A toy robot walks on one-way rollers, and this is the underside of its left foot. Heights are from the floor; other sizes from the ankle's axis and the leg's centre line.
- Two steel axles, 2 mm across and 31 long, 6.5 high, at 30.5 ahead and 22.9 behind. Each carries tyres 13 mm across from 10.5 to 13 on both sides, and a ratchet 10.4 across between them.
- Behind each axle by 8.2, at 11.7 high, a loose pawl swings on pins 2.2 mm across and 7 long over all; the pawl is 3 wide.
- The foot's upper part ends at 6.5 high, with 1.85 mm bores at 15.2 inward, 12 ahead and 15.2 outward, 6 behind. It closes the bearings from above. Its outline there reaches 21.3 to each side, 39.7 ahead and 35.7 behind, with the corners cut off at 45° by 5.5 ahead and 4 behind; a lug with 2.5 mm corner radii reaches 24.2 outward, from 24 to 11 ahead. Its screws are thread-forming, 2.3 x 8, with heads 4.4 across and 1.9 high.
- The robot weighs up to 6 N, centred 120 mm up over the ankle. It mustn't fall backward on a 10° slope.
- 100,000 a year.

Everything that turns can be laid in from above, so I make the sole a tray. Ribs beside the tyres carry the axles in open half seats of 2.2 mm, and pairs of posts carry the pawls' pins in seats of 2.4. The upper part closes them, so the rollers need no clips.

The floor is 2.2 mm thick and lies 2.5 mm above the ground. Its windows leave 0.4 mm beside the tyres and are narrower at the ratchet, to keep the floor stiff. The rim stands up outside the upper part and locates it. Two screws go up from below, their heads sunk in wells.

On 10° the weight moves back 21 mm, almost to the rear axle at 22.9. Two skids behind the tyres reach back to 37 mm and hang 0.5 mm off the floor, so the robot rocks about 2° and is caught. ABS, injection moulded, opens cleanly up and down.

The model, in build123d:

```python
"""Left sole."""

from functools import cache
from math import atan2, copysign, cos, radians, tan
from typing import NamedTuple
from build123d import *

def box(u0, u1, v0, v1, radius=0):
    return [(u0, v0, radius), (u1, v0, radius), (u1, v1, radius), (u0, v1, radius)]


def both(points):
    """The whole of a symmetric outline from its +x half."""
    return [*points, *((-p[0], *p[1:]) for p in reversed(points) if p[0])]


def flipped(points):
    return [(-p[0], *p[1:]) for p in points]


def pair(points):
    return points, flipped(points)


FOOT_WALL = 2.2
DRAFT, RIB_DRAFT, BOSS_DRAFT = 1, 0.6, 0.55
RUN = 0.2
CLEAR_D = 2.5
WELL_D = 4.8
WELL_BOSS_D = 7.2
FOOT = both([(15.8, -39.7), (21.3, -34.2), (21.3, 31.7), (17.3, 35.7)])
FOOT_LUG = box(15, 24.2, -24, -11, 2.5)
SOLE_Z = (2.5, 9.3)
SOLE_RIM = 2.3
FOOT_SCREWS, SOLE_SEAT_Z = ((-15.2, -12), (15.2, 6)), 4.8
AXLES_Y, AXLE_Z, AXLE_D, AXLE_L = (-30.5, 22.9), 6.5, 2, 31
TYRE_X = 10.5
TYRE_W = 2.5
CRADLE_X = (13.5, 15)
ROLLER_WINDOW = both([(10.1, -5.5), (10.1, -6.7), (13.4, -6.7), (13.4, 6.7), (10.1, 6.7), (10.1, 5.5)])
PAWL_BACK = 8.2
PAWL_Z = 11.7
PAWL_PIN_D = 2.2
PAWL_PIN_L = 7
PAWL_POST_X = (1.8, 3.3)
HEEL_SKID, SKID_Z = box(TYRE_X + 0.2, TYRE_X + TYRE_W - 0.2, 31.5, 36.9, 0.6), 0.5  # catches the robot when it rocks back on its heel rollers


def outline(points, grow=0):
    """A closed wire in the XY plane through corners (u, v) or (u, v, radius), offset outward by grow."""
    corners = [Vector(*p[:2]) for p in points]
    turn = copysign(1, sum(a.cross(b).Z for a, b in zip(corners, corners[1:] + corners[:1])))
    bends = []
    for k, (point, corner) in enumerate(zip(points, corners)):
        come, go = (corner - corners[k - 1]).normalized(), (corners[(k + 1) % len(corners)] - corner).normalized()
        bend = atan2(come.cross(go).Z, come.dot(go))
        out = Vector(come.Y + go.Y, -come.X - go.X).normalized() * turn
        corner = corner + out * (grow / cos(bend / 2))
        radius = max(point[2] + grow * copysign(1, bend * turn), 0.05) if len(point) > 2 and point[2] else 0
        cut = radius * tan(abs(bend) / 2)
        bends.append((corner - come * cut, corner - out * (radius * (1 / cos(bend / 2) - 1) * copysign(1, bend * turn)), corner + go * cut, radius))
    edges = []
    for (start, mid, end, radius), following in zip(bends, bends[1:] + bends[:1]):
        edges += [Edge.make_three_point_arc(start, mid, end)] if radius else []
        edges.append(Edge.make_line(end, following[0]))
    return Wire(edges)


def level(axis, at):
    return {"x": Plane.YZ.offset(at), "y": Plane.XZ.offset(-at), "z": Plane.XY.offset(at)}[axis]


def prism(points, start, end, grow=0, draft=RIB_DRAFT, axis="y"):
    """An outline drawn along the axis from start to end; it tapers by draft, or flares if that is negative."""
    taper = abs(end - start) * tan(radians(draft))
    return Solid.make_loft([level(axis, start) * outline(points, grow), level(axis, end) * outline(points, grow - taper)], ruled=True)


def post(u, v, d, start, end, draft=RIB_DRAFT, axis="y"):
    """A round boss or core pin, d across at start."""
    foot, length = level(axis, start), abs(end - start)
    way = (level(axis, end).origin - foot.origin).normalized()
    foot = Plane(foot.from_local_coords((u, v)), x_dir=foot.x_dir * 0.6 + foot.y_dir * 0.8, z_dir=way)
    return Solid.make_cone(d / 2, d / 2 - length * tan(radians(draft)), length, foot) if draft else Solid.make_cylinder(d / 2, length, foot)


class Form(NamedTuple):
    """A half shell: the outside that the cavity forms, the inside that the core takes out of it, and what stands past the parting."""
    outside: Part
    inside: Part
    proud: tuple = ()


def pawl_post(y):
    return box(*PAWL_POST_X, y + PAWL_BACK - 2.1, y + PAWL_BACK + 2.1)


def roller_seats(y):
    """The bearings of an axle and of its pawl, half in the sole and half in the upper."""
    return [post(y, AXLE_Z, AXLE_D + RUN, -AXLE_L / 2 - 0.3, AXLE_L / 2 + 0.3, 0, "x"), post(y + PAWL_BACK, PAWL_Z, PAWL_PIN_D + RUN, -PAWL_PIN_L / 2 - 1, PAWL_PIN_L / 2 + 1, 0, "x")]


@cache
def sole():
    low, top = SOLE_Z
    with BuildPart() as outside:
        add([prism(points, top, low + 1.2, SOLE_RIM, DRAFT, "z") for points in (FOOT, FOOT_LUG)])
        add([prism(points, low + 1.2, low, SOLE_RIM - 0.1, 35, "z") for points in (FOOT, FOOT_LUG)])
        add([prism(points, low, SKID_Z, draft=3, axis="z") for points in pair(HEEL_SKID)])
        add([post(x, y, WELL_D, SOLE_SEAT_Z, 0, -BOSS_DRAFT, "z") for x, y in FOOT_SCREWS], mode=Mode.SUBTRACT)
    with BuildPart() as inside:
        add([prism(points, top + 1, low + FOOT_WALL, 0.25, DRAFT, "z") for points in (FOOT, FOOT_LUG)])
        add([post(x, y, WELL_BOSS_D, AXLE_Z, 0, -BOSS_DRAFT, "z") for x, y in FOOT_SCREWS], mode=Mode.SUBTRACT)
        for y in AXLES_Y:
            add([prism(points, AXLE_Z, 0, draft=-RIB_DRAFT, axis="z") for points in pair(box(*CRADLE_X, y - 3, y + 3))], mode=Mode.SUBTRACT)
            add(roller_seats(y)[0])
            add(prism([(x, y + v) for x, v in ROLLER_WINDOW], low + FOOT_WALL + 0.5, 0, axis="z"))
        add([post(x, y, CLEAR_D, AXLE_Z + 1, SOLE_SEAT_Z - 0.5, 0, "z") for x, y in FOOT_SCREWS])
    posts = [prism(points, PAWL_Z, low + FOOT_WALL, draft=-RIB_DRAFT, axis="z") - roller_seats(y)[1] for y in AXLES_Y for points in pair(pawl_post(y))]
    return Form(outside.part, inside.part, tuple(posts))


form = sole()

with BuildPart() as piece:
    add(form.outside)
    add(form.inside, mode=Mode.SUBTRACT)
    if form.proud:
        add(form.proud)

result = piece.part
```
